A heavy glass plate lies inside a raised frame, and this bar forms the frame's front; the same bar serves at the rear. Measure from the bar's middle and its underside.

- The side bars' inner faces are 2,076 mm apart, and the bar fits between those planes.
- Rounded corner pieces of 45 mm radius continue its outside. Each has a peg that enters the bar's end 22.5 mm from both flat faces.
- Four post heads, 135 mm long, stand below at ±323.5 and ±970.5 mm, each with two M8 screws 22.5 mm outside the bar's inner face.
- Glass brackets sit against the inner face at ±300 and ±900 mm, each with an M6 screw 22.5 mm up. Fitters must be able to shift them.
- Corner angles take M6 screws 24 and 68 mm from each end, also 22.5 mm up.

The worst bracket load is 735 N, 28 mm inside the inner face. Quantity: 24 a year.

Brackets that must shift along the bar call for slots, not drilled holes. I use a quarter-round 6063 extrusion of 45 mm radius, sawn to 2,076 mm and anodised. Its curve meets the corner pieces, and its 6.8 mm core takes their pegs.

It has a T-slot in each flat face. The inner one takes the brackets and corner angles, the lower one the post heads. No hole has to be drilled.

The slot lips are the part to check. A bracket pulls its screw with 735 × 28 / 22.5 = 915 N. The two lips share this; each is 4 mm thick and overhangs 5.5 mm. Over a 20 mm nut the bending stress is about 28 MPa.

The bar itself hardly bends, since each bracket stands over a post head or within 3 mm of one.

The model, in CadQuery:

```python
"""Stage front bar, along z from one end; x = 0 is its inner face, y = 0 its underside."""

import math
import cadquery as cq

BAR = 45
HALF = BAR / 2
SLOT = [(5, 0), (5, 4), (10.5, 4), (10.5, 10), (6.8, 14)]  # half width, depth
CORE_D = 6.8
STAGE = (2076, 1844)


def polar(r, degrees):
    return r * math.cos(math.radians(degrees)), r * math.sin(math.radians(degrees))


def square_void(x, y):
    return [(x + a, y + b) for a, b in [(-3.5, -3.5), (3.5, -3.5), (3.5, 3.5), (-3.5, 3.5)]]


def round_section():
    """Outline and voids of the quarter round; the outline lacks its arc, which runs from the last point to the first."""
    slot = [(HALF - w, deep) for w, deep in SLOT] + [(HALF + w, deep) for w, deep in reversed(SLOT)]
    void = [(36, 3), (41.5, 3), (40, 12.5), (37, 19.5), (30.5, 19.5), (36, 12)]
    rim = [(0, BAR), *[(y, x) for x, y in reversed(slot)], (0, 0), *slot, (BAR, 0)]
    return rim, [square_void(6, 6), void, [(y, x) for x, y in void]]


def make_round_bar(length):
    rim, voids = round_section()
    bar = (
        cq.Workplane("XY")
        .polyline(rim)
        .threePointArc(polar(BAR, 45), rim[0])
        .close()
        .extrude(length)
    )
    for void in voids:
        bar = bar.cut(cq.Workplane("XY").polyline(void).close().extrude(length))
    return bar.cut(cq.Workplane("XY").center(HALF, HALF).circle(CORE_D / 2).extrude(length))


result = make_round_bar(STAGE[0])
```
